- Holds microplates that must stand on their skirts while a roller presses film on them.
- Plates: 127.76 x 85.48 mm, 14.35 mm high. Lower ones, 10.4 mm, get a separate 4 mm spacer under them. Users grip the plate by its sides.
- Datum: top of the carriage plate, at its centre. Plate tops should come to between 26 and 27 mm.
- Two 4 mm dowels stand 4 mm proud at ±45 mm on the centreline. Users put the part on and take it off by hand, without tools.
- Cam followers pass on both sides, from 38.5 mm off the centreline outward and up to 9 mm high.
- The hood's mouth is 90.5 mm wide. With the carriage out, its leaning face is 64 mm behind the datum at 10 mm height and 66.5 mm at 21 mm. A flap hangs 91 mm behind the datum, down to 31 mm height, and cuts the drive when a finger swings it. No edge that could shear a finger may pass the mouth.
- The roller presses down with up to 150 N; nothing pulls upward.
- 600 a year, wiped wet.

The plate is wider than the gap between the followers, so the part needs a narrow neck below and a wide tray above. The neck is 76 mm wide and 9.7 mm high, 0.7 mm above the followers' highest point. The tray is 133 x 89 mm and passes the mouth with about 0.8 mm a side.

The seat lies at 12.2 mm. That puts a 14.35 mm plate's top at 26.55 mm, and leaves a 2.5 mm floor over the followers. With 75 N a side about 4 mm out from the neck, spread over 20 mm, the floor sees 14 MPa.

The pocket is 128.4 x 86.2 mm, some 0.7 mm larger than the plate. Its 9 mm fence leaves over 5 mm of the plate to grip, and a 0.5 mm chamfer leads the plate in.

A hole and a slot drop over the dowels. As the load only presses down, no screws are needed. It is milled from 6061 and anodised.

The model, in OpenSCAD:

```openscad
/* Flat carrier. An ELISA plate, 14.35 high (ANSI/SLAS 2), stands on its skirt, with its top 26.55 above the carriage plate, and is gripped above the fence.
The fence is unbroken and already in the hood's mouth when the carrier is out, so no edge of it passes the shell; a finger on it swings the flap behind the mouth. */

$fn = 96;
eps = 0.01;

DOWEL_X = 45;
DOWEL_D = 4;
DOWEL_HOLE = 4.1;
DOWEL_SLOT = 7;
DOWEL_DEEP = 4.5;
CARRIER_W = 76;
FLAT_L = 133;
FLAT_W = 89;
FLAT_R = 4;
FLAT_NECK = 9.7;
FLAT_SEAT = 12.2;
FLAT_POCKET = [128.4, 86.2];  // ANSI/SLAS 1 footprint, 127.76 x 85.48
FLAT_POCKET_R = 2.2;
FENCE_H = 9;
FENCE_EDGE = 0.5;

top = FLAT_SEAT + FENCE_H;


// A centred block with rounded corners, whose sides lean out by flare over its height.
module rounded_block(size, r, h, flare = 0) {
    hull()
        for (x = [-1, 1], y = [-1, 1])
            translate([x * (size[0] / 2 - r), y * (size[1] / 2 - r), 0])
                cylinder(h = h, r1 = r, r2 = r + flare);
}

// The wedge that a chamfer of 45 degrees takes off the rim of a pocket.
module lead_in(size, r, z, edge) {
    translate([0, 0, z - edge])
        rounded_block(size, r, edge + eps, flare = edge + eps);
}

// A hole and a slot in a carrier's underside, which slip over the dowels.
module dowel_seats() {
    translate([DOWEL_X, 0, -eps])
        rounded_block([DOWEL_SLOT, DOWEL_HOLE], DOWEL_D / 2, DOWEL_DEEP + eps);
    translate([-DOWEL_X, 0, -eps]) {
        cylinder(h = DOWEL_DEEP + eps, d = DOWEL_HOLE);
        cylinder(h = DOWEL_DEEP + 0.6 + eps, r = DOWEL_HOLE / 2 - 0.1);
    }
}

module carrier() {
    difference() {
        rounded_block([FLAT_L, FLAT_W], FLAT_R, top);
        for (side = [0, 1])  // room for the followers
            mirror([0, side, 0])
                translate([-FLAT_L / 2 - 1, CARRIER_W / 2, -1])
                    cube([FLAT_L + 2, (FLAT_W - CARRIER_W) / 2 + 1, FLAT_NECK + 1]);
        translate([0, 0, FLAT_SEAT])
            rounded_block(FLAT_POCKET, FLAT_POCKET_R, FENCE_H + eps);
        lead_in(FLAT_POCKET, FLAT_POCKET_R, top, FENCE_EDGE);
        dowel_seats();
    }
}

carrier();
```
